Two of these form the elbow of a robot arm, one from each side. Positions are from the arm's middle plane, outward.

The forearm's lug has a 60 H7 bore from 46 to 86 mm, with an M24 thread continuing inward from 46. The lower arm's ear holds a tapered roller bearing, 60 × 95 × 27 mm, from 101 to 128 mm, and a lip seal for a 60 mm shaft between the two. A KM12 slotted nut (M60 × 2, 11 mm wide) sets the bearing's preload from outside. The cap beyond leaves an 84 mm room round the nut to 143 mm, then a 52 mm hollow to 158 mm.

The shaft goes in from outside, through the ear, and must be tightened from there. The worst load is 35 kN on each bearing, changing direction as the arm works. 500 a year.

Everything enters from outside, so from the bearing inward the diameters only step down: a 60 mm body, then an M24 thread that draws its shoulder against the floor of the lug's bore. The body fits that bore with 0.03 mm taken off, and the bearing's journal is ground to 60.01 mm. That leaves the body 0.03 to 0.06 mm loose, and the M24 thread can't hold it still: even at the yield of its 19.5 mm neck, 650 MPa, it clamps with 194 kN, whose friction at 0.15 bears 29 of the 35 kN. Held by friction alone, the shaft would shift in the lug at each reversal, and fret. So retaining compound fills the gap round the body, of a high-strength grade for gaps of 0.1 mm. Even if the clamped shoulder bore none of the tilt, 35 kN at 55 mm from the middle of the 40 mm bore would press the film with 35,000 / (60 × 40) × (1 + 6 × 55 / 40) = 135 MPa at the bore's mouth. Shut in between two metals and at most 0.06 mm thick, the cured film bears that. The compound is brushed into the bore, since the seal's lip would wipe it off the shaft, and the M24 thread is tightened before it sets. To come out again, the joint must be heated to about 250 °C, which costs the seal.

A tapered bearing's load acts at its pressure centre, here about 20 mm outward of its inner face and so 35 mm from the lug. From there, 35 kN bends the 60 mm section at 35,000 × 35 / 21,200 = 58 MPa. That is low for 42CrMo4, which I choose for the threads and for the load that reverses. It is turned from bar.

Beyond the bearing an M60 × 2 thread takes the nut, with a 4 mm runout groove before it. The end is reduced to 42 mm, with two flats 36 mm apart, so a spanner can hold the shaft while the nut is set. There is no keyway for a tab washer: thread locker secures the nut, and the M24 thread too.

The model, in CadQuery:

```python
"""Stub shaft."""

import cadquery as cq

SIDES = (-1, 1)
SNUG = 0.01  # interference

# Bearing 33012, tapered roller
BORE, WIDTH = 60, 27
JOURNAL = BORE + SNUG

ELBOW_SEAT_Y = 101
LUG_FACE, STUB_SEAT, STUB_THREAD, NUT_WIDTH = 86, 46, 24, 11
NUT_Y = ELBOW_SEAT_Y + WIDTH
COLLAR_END, STUB_END = NUT_Y + NUT_WIDTH + 2, NUT_Y + NUT_WIDTH + 16
EDGE = 1  # chamfer on the outside corners

# The body slides into the lug's bore, and retaining compound, which is not drawn, fills the gap
BODY = BORE - 0.03

# (radius, z)
outline = [
    (0, 10),
    (STUB_THREAD / 2 - EDGE, 10),
    (STUB_THREAD / 2, 10 + EDGE),
    (STUB_THREAD / 2, STUB_SEAT - 6),
    ((STUB_THREAD - 4.5) / 2, STUB_SEAT - 6),
    ((STUB_THREAD - 4.5) / 2, STUB_SEAT),
    (BODY / 2 - EDGE, STUB_SEAT),
    (BODY / 2, STUB_SEAT + EDGE),
    (BODY / 2, LUG_FACE),
    (JOURNAL / 2, LUG_FACE),
    (JOURNAL / 2, NUT_Y - 4),
    ((BORE - 3) / 2, NUT_Y - 4),
    ((BORE - 3) / 2, NUT_Y),
    (BORE / 2, NUT_Y),
    (BORE / 2, COLLAR_END - EDGE),
    (BORE / 2 - EDGE, COLLAR_END),
    (42 / 2, COLLAR_END),
    (42 / 2, STUB_END - EDGE),
    (42 / 2 - EDGE, STUB_END),
    (0, STUB_END),
]
stub = cq.Workplane("XZ").polyline(outline).close().revolve(360, (0, 0, 0), (0, 1, 0))

stub_flats = (
    cq.Workplane("XY")
    .workplane(offset=NUT_Y + NUT_WIDTH + 4)
    .pushPoints([(s * 25, 0) for s in SIDES])
    .rect(14, 50)
    .extrude(13)
)

result = stub.cut(stub_flats)
```
